The upright shaft joins gear and propeller in each of a small drone's four rotors. Heights in mm from the underside of the lower bearing:
- Bearings of 3 bore at 0 to 3 and 12.8 to 15.8.
- A plastic gear between them, 3.05 to 12.8, bore 3.02. It goes on from below and must not slip.
- The propeller's hub above, 15.8 to 30.9, bore 3.05, with two flat faces 2.54 apart in its top 4.3. Both sizes are those at the top; they widen downward by 0.6° a side, the bore to 3.37.
- An M1.6 screw from above reaches down to 27.8 and pulls the hub onto the upper bearing.
- Peak torque 9 mN m; top speed 7,800 rpm.
- Outdoor use in dry air, without oiling.
- 400,000 a year.

Torque is no problem: at the threaded end, taken as a ring 2.5 mm outside and 1.6 mm inside, 9 mN m gives under 4 MPa. What counts is fit, rust and price at 400,000 a year. I cold-form the shaft from 304 stainless wire, which makes the flats without cutting, then drill and tap the end and grind the two bearing journals.

It is 31 mm long and ends 0.1 mm below the top of the hub's bore, so the screw pulls on the hub and not on the shaft's end. The flats are 2.5 mm apart over 4.5 mm. Beside the M1.6 thread they leave 0.45 mm of steel, about as thin as I want.

The thread is 3.8 mm deep and the screw uses 3 mm of it. For the gear I roll a knurl, 3.1 mm across and 5 mm long. The gear slides freely over the plain lower end and bites only there. Both ends have a 0.2 mm chamfer to enter bearings and hub.

The part in CadQuery (millimetres):

```python
"""Rotor shaft, upright along z with the propeller's end on top. The underside of the lower bearing is at z = 24.8."""

import cadquery as cq

SHAFT_D, SHAFT_Z, SHAFT_TOP, SHAFT_FLATS, FLATS_L = 3, 24.6, 55.6, 2.5, 4.5
KNURL_D, KNURL_Z, HUB_SCREW, HUB_THREAD, HUB_DRILL = 3.1, (30, 35), 1.6, 3.8, (1.25, 4.6)
SIDES = (1, -1)


def pin(z0, z1, d):
    return cq.Workplane("XY", origin=(0, 0, z0)).circle(d / 2).extrude(z1 - z0)


def make_rotor_shaft():
    shaft = pin(SHAFT_Z, SHAFT_TOP, SHAFT_D).faces("<Z or >Z").edges().chamfer(0.2)
    shaft = shaft.union(pin(*KNURL_Z, KNURL_D))  # knurled for the gear
    flats = (
        cq.Workplane("XY", origin=(0, 0, SHAFT_TOP))
        .pushPoints([(0, s * (SHAFT_FLATS / 2 + 2) / 2) for s in SIDES])
        .rect(4, 2 - SHAFT_FLATS / 2)
        .extrude(-FLATS_L)
    )
    return (
        shaft.cut(flats)
        .faces(">Z")
        .workplane(origin=(0, 0, SHAFT_TOP))
        .cboreHole(HUB_DRILL[0], HUB_SCREW, HUB_THREAD, depth=HUB_DRILL[1])
    )


result = make_rotor_shaft()
```
